Needed: the driven wheel of a toy robot, 200,000 a year. It turns at 93 rpm on a fixed 2 mm steel axle, 8 mm above a household floor, and carries 2.2 N.

Measure along the axle from the vertical drive spindle, which crosses above it. The carrier's walls stand at -7.0 and 7.0. A rubber tyre, 16 mm outside, 12.1 mm inside and 2.7 mm wide, must run centred at -5.3, because that offset steers the robot. It must not creep off.

On the spindle is a pinion with 8 teeth of module 0.6 and a tip radius of 3.1 mm. Its teeth lie 4.9 to 7.0 mm above the axle, and its hub comes down to 2.6 mm above it. The spindle turns at 210 rpm.

If a child holds the wheel, up to 58 N mm reaches it before a clutch slips. Dust and hair are to be expected.

From 210 to 93 rpm with 8 teeth takes 18, and the shafts cross at a right angle. I put those teeth on the wheel's own face as a crown, between radii 5.3 and 6.6 mm, so wheel and gear are one piece. At 58 N mm they carry about 58 / 6 = 10 N. Acetal suits both the teeth and the bore on steel.

The rim is 12.4 mm across, so the tyre is stretched by 0.3 mm. A 0.7 mm lip on the crown side stops it one way, and the carrier's wall is close enough to stop it the other way. The tyre goes on without glue.

A narrow wheel so far off centre would wobble on a short bore. The hub therefore runs from -6.85 to 6.85, nearly wall to wall, with a true 2.1 mm land 12 mm long. On the pinion's side its radius is at most 2.1 mm, which passes 0.5 mm under the pinion.

Injection moulding forms crown and hub in the same mould half, so they run true together.

CAD program (build123d, mm):

```python
"""Wheel. Wheel and crown in one; the tyre is shut in between the rim's lip and the carrier."""

import math
from build123d import *

CUT = Mode.SUBTRACT
UP = (0, 0, 1)
DOWN = (0, 0, -1)
DRAFT = 0.6  # degrees, on ribs, bosses and bores
LEAD = 0.3  # chamfer on spigots and on the bores that take a shaft
RUNNING_D = 2.1
BORE_LAND = 12
LOWER_CROWN = (18, 5.3, 6.6, -3.25, -2.15, (1.25, 1.9), (0.58, 0.4))
RIM_D = 12.4
WHEEL_W = 3.4
RIM_LIP = 0.7
WHEEL_HUB_X = 6.85


def slope(angle):
    return math.tan(math.radians(angle))


def around(middle, size):
    return middle - size / 2, middle + size / 2


WHEEL_BACK = LOWER_CROWN[3] - WHEEL_W


def outline(corners, plane=Plane.XY, grow=0.0):
    """A closed sketch through corners (u, v); a third number rounds a corner. grow moves every side outward."""
    if sum(a[0] * b[1] - b[0] * a[1] for a, b in zip(corners, [*corners[1:], corners[0]])) < 0:
        corners = corners[::-1]
    spots, arcs = [Vector(*corner[:2]) for corner in corners], []
    for k, corner in enumerate(corners):
        back, on = (spots[k - 1] - spots[k]).normalized(), (spots[(k + 1) % len(spots)] - spots[k]).normalized()
        half, convex = math.radians(back.get_angle(on)) / 2, math.copysign(1, on.cross(back).Z)
        inward = (back + on).normalized()
        spot = spots[k] - inward * (convex * grow / math.sin(half))
        if len(corner) == 2:
            arcs.append([spot])
        else:
            radius = max(corner[2] + convex * grow, 0.2)
            reach = radius / math.tan(half)
            arcs.append([spot + back * reach, spot + inward * (radius / math.sin(half) - radius), spot + on * reach])
    edges = []
    for arc, following in zip(arcs, [*arcs[1:], arcs[0]]):
        if len(arc) == 3:
            edges.append(Edge.make_three_point_arc(*arc))
        edges.append(Edge.make_line(arc[-1], following[0]))
    return plane * Face(Wire(edges))


def peg(d, start, end, draft=0.0, mode=Mode.ADD):
    """A round from start to end. It is d across at its end and grows by draft toward its start."""
    way = Vector(end) - Vector(start)
    plane = Plane(start, z_dir=way)
    if draft:
        add(Solid.make_cone(d / 2 + way.length * slope(draft), d / 2, way.length, plane), mode=mode)
    else:
        extrude(Face(Wire.make_circle(d / 2, plane)), way.length, mode=mode)


def hole(d, mouth, floor, draft=0.0):
    peg(d, mouth, floor, draft, CUT)


def lead_in(d, mouth, way):
    """Chamfers the mouth of a bore that runs along way."""
    hole(d, mouth, Vector(mouth) + Vector(way) * LEAD, 30)


def turn(profile, mode=Mode.ADD):
    """A profile of (radius, z) revolved about Z."""
    revolve(outline(profile, Plane.XZ), Axis.Z, mode=mode)


def face_teeth(count, inner, outer, root, tip, root_widths, tip_widths, angle=0.0):
    """Teeth standing on a flat face; each width is given at the inner and at the outer radius."""
    def section(widths, z):
        return outline([(inner, -widths[0] / 2), (outer, -widths[1] / 2), (outer, widths[1] / 2), (inner, widths[0] / 2)], Plane.XY.offset(z))
    tooth = Solid.make_loft([section(root_widths, root).outer_wire(), section(tip_widths, tip).outer_wire()], ruled=True)
    with PolarLocations(0, count, angle):
        add(tooth)


def long_bore(zs, land=BORE_LAND):
    """A running bore with a land in its middle, and draft and a lead-in toward each end."""
    hole(RUNNING_D, (0, 0, zs[0]), (0, 0, zs[1]))
    for end, edge, way in zip(zs, around(sum(zs) / 2, land), (UP, DOWN)):
        hole(RUNNING_D + 0.02, (0, 0, end), (0, 0, edge), DRAFT)
        lead_in(RUNNING_D + 0.16, (0, 0, end), way)


rim, bore, back, face = RIM_D / 2, RUNNING_D / 2, WHEEL_BACK, WHEEL_BACK + WHEEL_W
with BuildPart() as wheel:
    turn([(0, -WHEEL_HUB_X), (2.2, -WHEEL_HUB_X), (2.3, face - 1.4), (rim - 1.3, face - 1.4), (rim - 1.2, back), (rim - 0.3, back), (rim, back + 0.3),
          (rim, face - RIM_LIP), (rim + RIM_LIP, face - RIM_LIP), (rim + RIM_LIP, face), (bore + 1.05, face), (bore + 0.93, WHEEL_HUB_X), (0, WHEEL_HUB_X)])
    face_teeth(*LOWER_CROWN)
    long_bore((-WHEEL_HUB_X, WHEEL_HUB_X))

result = wheel.part
```
